- Starboard front side of a subsea vehicle's buoyancy pack. It should add at least 170 kg of net lift at 3,000 m and shelter an acoustic beacon.
- Datum: the lift axis, the centre plane and the pack's underside.
- Inboard: the pack's core, 660 mm high, with a flat face 1,060 mm from the centre plane.
- Aft: the rear half of the pack, which ends 3 mm behind the lift axis.
- Ahead: an upright thruster duct, its edge 1,430 mm ahead of the lift axis.
- Beacon: 78 mm across, upright, 740 mm ahead and 1,403 mm out, from 110 to 710 mm above the underside; its top 100 mm is 56 mm across. Behind it stands a mast 130 mm wide, its inner face 1,338 mm out, over the full height of the pack; a hoop on the mast guards the 50 mm of beacon that stand above the pack. The beacon comes off outboard, once its clamps are unbolted; their bolt heads reach 1,456 mm out.
- Outboard limit: 1,575 mm.
- Edges get knocked at launch.
- One a year.

Depth calls for syntactic foam; this grade bears 40 MPa against 30 at 3,000 m. The block is sawn from cast foam, routed and glued to the core.

It runs from 3 to 1,390 mm ahead of the lift axis. That leaves 6 mm at the seam, so the halves lift off separately, and 40 mm to the thruster's duct. The outer face lies at 1,490 mm, 40 mm further out than the rear half's. Flush with that, at 1,450 mm, it would cover the beacon only up to 525 mm above the underside. Higher up the long chamfer would bare the beacon, by 31 mm at the top of the pack, and the clamps' bolt heads would stand 6 mm out of the face. At 1,490 mm the foam shelters both: the beacon lies 48 mm inside the upright face, and still 9 mm inside the chamfer at the top of the pack.

The recess is 150 mm wide and 160 mm deep, and runs the full height because the mast does. The mast has 10 mm free on each side and 8 mm behind. The mouth flares to 260 mm, which gives room for hands and tools from outboard.

Long chamfers, 50 × 160 mm above and 70 × 70 mm below, remove the edges that would chip first. The upright corner by the thruster is rounded to 40 mm. At the seam a bevel of 40 × 40 mm leads the outline back to the rear half's, along the chamfers too; rounding the upright corner alone would leave their ends square and 40 mm proud. What remains lifts about 210 kg.

CAD program (CadQuery, mm):

```python
"""Foam beacon side."""

import cadquery as cq

PACK_H = 660
PACK_Y = 1490  # covers the beacon and its clamps' bolt heads
CORE_Y = 1060
SEAM = 3
SEAM_STEP = 40  # the rear half's outer face lies so far inboard of this one
SHOULDER, BILGE = (50, 160), 70  # chamfers along the sides
NOTCH_X = (1390, 1885)
NOTCH_BLEND = 40
BEACON_X, RECESS_W, RECESS_DEPTH, RECESS_FLARE = 740, 150, 160, 55


def side_outline(outer, inner):
    """The foam's section across x, between two values of y."""
    points = [
        (inner, 0),
        (inner, PACK_H),
        (outer + SHOULDER[0], PACK_H),
        (outer, PACK_H - SHOULDER[1]),
        (outer, BILGE),
        (outer + BILGE, 0),
    ]
    return cq.Workplane("YZ", origin=(SEAM, 0, 0)).polyline(points).close()


def side_block(start, end):
    """Rounded at its end, by the thruster."""
    return (
        cq.Workplane("XY", origin=(start, -PACK_Y, 0))
        .box(end - start, PACK_Y - CORE_Y, PACK_H, centered=False)
        .edges("|Z and >X and <Y")
        .fillet(NOTCH_BLEND)
        .intersect(side_outline(-PACK_Y, -CORE_Y).extrude(end - start))
    )


length = NOTCH_X[0] - SEAM
# a bevel from the rear half's outline to this one's
seam_bevel = cq.Solid.extrudeLinear(
    side_outline(SEAM_STEP - PACK_Y, length).val(), [], cq.Vector(length, -length, 0)
)

half = [(RECESS_W / 2 + RECESS_FLARE, 0), (RECESS_W / 2, RECESS_FLARE), (RECESS_W / 2, RECESS_DEPTH)]
recess = (
    cq.Workplane("XY", origin=(BEACON_X, -PACK_Y, 0))
    .polyline(half + [(-x, y) for x, y in half[::-1]])
    .close()
    .extrude(PACK_H)
)

result = side_block(SEAM, NOTCH_X[0]).intersect(cq.Workplane(obj=seam_bevel)).cut(recess)
```
